Our pipe welder's facer and heater park on a stand with two upright plates, 345 mm apart inside. One part must join the plates in four places: twice near the ground, and twice higher up, 660 mm apart, where both tools rest on it. The plates close its ends.

The tools hang by forks made for guide rods of 45 mm. Collars of 45.2 mm bore slide on to locate them. Measured from the front plate, the facer (63 kg) rests at 95 mm and the heater (29 kg) at 295 mm.

One facer fork carries a seat switch and, as the drive sits on that side, about five eighths of the facer's weight. Its 8 mm plunger points down at 55 mm, and its free tip reaches 3.5 mm below the top of a 45 mm rod. Parked, it mustn't be pressed, or the cutters could start. The facer can shift 2 mm lengthwise and 0.5 mm sideways.

It stands in rain. We need 600 a year.

The forks should find the same round bar on the stand as on the machine, so this is a 45 mm tube, 345 mm long with a 2.5 mm wall. It is sawn from S235, which welds easily to the plates, and powder coated with the stand.

A 14 mm hole crosses it from top to bottom, 55 mm from the front end. The 8 mm plunger hangs in it with 3 mm to spare all round, more than the facer can shift. Rain that enters at the top leaves at the bottom, and the hole vents the tube while its ends are welded shut. The lower pair has the same hole, so one part serves all four places.

Strength doesn't set the wall. Five eighths of the facer's weight and half the heater's put about 300 N on the front end of the tube under the switch. At the hole that makes 300 × 0.055 = 16.5 N m, or about 8 MPa in the section that is left.

The part in OpenSCAD (millimetres):

```openscad
// Stand tube. Two are the feet; two stand in for the guide rods under facer and heater.
// z runs from the front plate to the rear one; y is up in the stand.

$fn = 96;

eps = 0.1;
ROD_D = 45;
STAND_DEPTH = 350;
STAND_T = 5;
FACER_Y = 87;
ARM_FRONT = 12;
SWITCH_T = 30;
PLUNGER_Z = ARM_FRONT + SWITCH_T / 2;

module make_ring(bore, outside, length) {
    difference() {
        cylinder(d = outside, h = length);
        translate([0, 0, -eps])
            cylinder(d = bore, h = length + 2 * eps);
    }
}

difference() {
    make_ring(ROD_D - 5, ROD_D, STAND_DEPTH - STAND_T);
    // The seat switch's plunger hangs free in this vent, so that a parked facer can't start
    translate([0, 0, FACER_Y - STAND_T - PLUNGER_Z])
        rotate([90, 0, 0])
            cylinder(d = 14, h = ROD_D + 2 * eps, center = true);
}
```
